The arms of a scissor guide need bearings at their pivots, one from each side of the arm.

- Arm: 20 mm thick steel with a 36 mm hole.
- Pin: hardened and ground, 29.9 mm. Grease comes out of a 3 mm cross hole at the middle of the arm's thickness.
- At the end pivots the arm stands between two cheeks 33 mm apart. At the crossing, two arms stand side by side with 12 mm between their faces. Steel must not rub on steel in either place, and the same bearing should serve both.

An arm swings up to 36.5° per stroke, the crossing 73°, for 60,000 lifts a year in a dusty hall. The pins tilt within their play, so reckon with 32 MPa at the bearing's edge; that is an estimate still to be tested. We use 144 a year.

Slow swinging under edge load, with grease at hand, suits phosphor bronze on a hardened pin. A flanged bush takes the radial load and also keeps the steel faces apart.

The flange is 5.7 mm thick. At the crossing two flanges fill 11.4 of the 12 mm. Between the cheeks the arm and its two flanges make 31.4 of the 33 mm. One bush therefore fits both places. The flange is 48 mm across.

The barrel is 9 mm long, so a pair leaves a 2 mm ring in the arm's middle. Grease from the pin's cross hole collects there and reaches both bushes.

The barrel measures 36.05 mm, a light press in its hole. The bore is 30 mm; pressing takes about half of the 0.1 mm play on the pin.

Bore and barrel are turned in one chucking, so they are true to each other. Then the bush is parted off and its flange faced.

The model, in OpenSCAD:

```openscad
// Arm bush.

$fn = 96;

LEAD_IN = 1;
PIN_D = 30;
PRESS = 0.05;
ARM_SEAT_D = 36;
ARM_BUSH = [[48, 5.7], [ARM_SEAT_D + PRESS, 9]]; // turned pieces: [diameter, length] of each step

// Length of the first n steps.
function length(steps, n) = n == 0 ? 0 : length(steps, n - 1) + steps[n - 1][1];

// [radius, z] along stepped round stock, with a lead-in at both ends and on each shoulder of over two millimetres.
function contour(steps) = [
    for (k = [0 : len(steps) - 1])
        let (
            d = steps[k][0],
            before = k > 0 ? steps[k - 1][0] : 0,
            after = k < len(steps) - 1 ? steps[k + 1][0] : 0,
            low = length(steps, k),
            high = length(steps, k + 1)
        )
        each concat(
            d - before > 4 ? [[d / 2 - LEAD_IN, low], [d / 2, low + LEAD_IN]] : [[d / 2, low]],
            d - after > 4 ? [[d / 2, high - LEAD_IN], [d / 2 - LEAD_IN, high]] : [[d / 2, high]]
        )
];

// Stepped round stock along z from 0, bored through with a lead-in at each mouth.
module turn(steps, bore) {
    top = length(steps, len(steps));
    r = bore / 2;
    c = LEAD_IN / 2;
    rotate_extrude()
        polygon(concat(
            contour(steps),
            [[r + c, top], [r, top - c], [r, c], [r + c, 0]]
        ));
}

turn(ARM_BUSH, PIN_D);
```
